On each side of a tracked robot, a fixed hollow axle carries the rear track pulley while a drive shaft turns inside it. Twenty are needed a year. Distances run outward from the side plate's outer face, on the axle's axis.

1. The 8 mm side plate has an oblong seat 40 wide. The axle slides in it, 5 forward and 8 back, to tension the track.
2. A gearbox behind the plate slides along: M5 threads at (±17,±45) and 4 mm dowels at (0,±45), measured from the axis.
3. A sealing cord in the plate, 60 x 103 and centred 1.5 behind the axle's nominal place, stays covered throughout.
4. Two ball bearings 40 x 62 x 12 have their inner faces at 14 and 48.
5. The 25 mm shaft runs in two flanged bushes, 28 outside and 15 long under the flange, with an O-ring 25 x 1.8 behind the outer one.
6. A landing puts 1,620 N on the pulley at 41.

The sizes build up from the shaft outward: 25 for the shaft, 28 for its bushes, then a 6 mm wall to the bearings' 40 mm seat. At the bearing shoulder the bore is 26. The landing gives 1,620 × 27 = 43.7 N m there, which is only about 8.5 MPa. Aluminium 7075 is ample.

The part is turned from both ends. Both bush seats are 17.5 deep, which leaves 2.5 behind the outer bush for the O-ring. A 46 mm collar stops the inner bearing at 14, and a circlip groove at 60 holds the outer one.

The flange is 7 thick, turned round and then milled to 80 x 109. That still covers the cord by about 2 mm at both ends of the slide. Screw and dowel holes are made from the spigot, which enters the plate by 5 and guides the movement.

The model, in FreeCAD:

```python
"""Rear stub axle. It is screwed and dowelled to the track gear case through the side plate's slots, so that pulley and drive slide as one."""

import math
import FreeCAD as App
import Part
from FreeCAD import Vector

FIT = 0.02
CLEAR = {3: 3.4, 4: 4.5, 5: 5.5, 6: 6.6, 10: 10.2}
DOWEL = 4
CORD_GROOVE = (2.5, 1.4)
TRACK_X = 154
HULL_HALF = 113
PULLEY_W = 60
PULLEY_X = TRACK_X - PULLEY_W / 2
BIG_BEARING, BIG_LIP, BIG_GAP = (40, 62, 12), 3, 22  # 6908-2RS
BIG_X = (PULLEY_X + BIG_LIP, PULLEY_X + BIG_LIP + BIG_BEARING[2] + BIG_GAP)
STUB_SPIGOT = 5
STUB_LENGTH = 65
SLIDE_FLANGE, SLIDE_FLANGE_R, SLIDE_FLANGE_T = (80, 109), 10, 7
SLIDE_SCREW_Y = 17
SLIDE_Z = 45
BUSH, BUSH_FLANGE = (25, 28, 16.5), (35, 1.5)
GLAND_W, SHAFT_PASS = CORD_GROOVE[0], 26  # an O-ring lies between each outer bush and the shoulder behind it
BUSH_SEAT = BUSH[2] - BUSH_FLANGE[1] + GLAND_W
CIRCLIPS = {12: (1, 11.5, 1.8, 3.3), 14: (1, 13.4, 2.1, 3.5), 18: (1.2, 17, 2.4, 3.9), 20: (1.2, 19, 2.6, 4), 40: (1.75, 37.5, 4.4, 6)}  # DIN 471: thickness, groove, width, lug
TRACK_CASE = dict(screws=[(u, v) for v in (SLIDE_Z, -SLIDE_Z) for u in (SLIDE_SCREW_Y, -SLIDE_SCREW_Y)], dowels=[(0, SLIDE_Z), (0, -SLIDE_Z)])


def level(z, points):
    """Places on the level z."""
    return [Vector(x, y, z) for x, y in points]


def chamfered(points):
    """An outline of (r, z) corners; a third number is that corner's chamfer."""
    out = []
    for k, p in enumerate(points):
        if len(p) == 2:
            out.append(p)
            continue
        for q in (points[k - 1], points[(k + 1) % len(points)]):
            share = p[2] / math.hypot(q[0] - p[0], q[1] - p[1])
            out.append((p[0] + (q[0] - p[0]) * share, p[1] + (q[1] - p[1]) * share))
    return out


def half_section(points):
    corners = [Vector(r, 0, z) for r, z in chamfered(points)]
    return Part.Face(Part.makePolygon(corners + corners[:1]))


def turn(points):
    return half_section(points).revolve(Vector(0, 0, 0), Vector(0, 0, 1), 360)


def drill(shape, places, d, depth):
    for p in places:
        shape = shape.cut(Part.makeCylinder(d / 2, depth, p - Vector(0, 0, depth)))
    return shape


STUB_GROOVE = BIG_X[1] + BIG_BEARING[2] - HULL_HALF


def stub_profile(flange_d, flange_t):
    spigot, seat, shoulder = (BIG_BEARING[0] - FIT) / 2, BIG_BEARING[0] / 2, BIG_X[0] - HULL_HALF
    return [(BUSH[1] / 2, -STUB_SPIGOT, 0.5), (spigot, -STUB_SPIGOT, 0.5), (spigot, 0), (flange_d / 2, 0), (flange_d / 2, flange_t, 0.5), (seat + 3, flange_t), (seat + 3, shoulder),
            (seat, shoulder), (seat, STUB_LENGTH, 0.8), (BUSH[1] / 2, STUB_LENGTH, 0.5), (BUSH[1] / 2, STUB_LENGTH - BUSH_SEAT), (SHAFT_PASS / 2, STUB_LENGTH - BUSH_SEAT),
            (SHAFT_PASS / 2, BUSH_SEAT - STUB_SPIGOT), (BUSH[1] / 2, BUSH_SEAT - STUB_SPIGOT)]


REAR_STUB_PROFILE = stub_profile(129, SLIDE_FLANGE_T)


def ring_groove(shape, floor, r, z0, z1):
    return shape.cut(turn([(floor, z0), (r + 1, z0), (r + 1, z1), (floor, z1)]))


def circlip_groove(shape, d, z, way=1):
    """DIN 471 groove whose side next to the held piece lies on z."""
    t, groove = CIRCLIPS[d][:2]
    return ring_groove(shape, groove / 2, d / 2, z, z + way * (t + 0.1))


def mill_flange(shape, outline, t):
    """Cuts a turned flange down to its outline."""
    waste = Part.makeCylinder(100, t).cut(outline)
    return shape.cut(waste)


stub = turn(REAR_STUB_PROFILE)
stub = circlip_groove(stub, BIG_BEARING[0], STUB_GROOVE)
outline = Part.makeBox(*SLIDE_FLANGE, SLIDE_FLANGE_T, Vector(-SLIDE_FLANGE[0] / 2, -SLIDE_FLANGE[1] / 2, 0))
outline = outline.makeFillet(SLIDE_FLANGE_R, [e for e in outline.Edges if e.BoundBox.ZLength > SLIDE_FLANGE_T / 2])
stub = mill_flange(stub, outline, SLIDE_FLANGE_T)
stub = drill(stub, level(SLIDE_FLANGE_T, TRACK_CASE["screws"]), CLEAR[5], SLIDE_FLANGE_T)
stub = drill(stub, level(SLIDE_FLANGE_T, TRACK_CASE["dowels"]), DOWEL, SLIDE_FLANGE_T)

result = stub.removeSplitter()
Part.show(result)
```
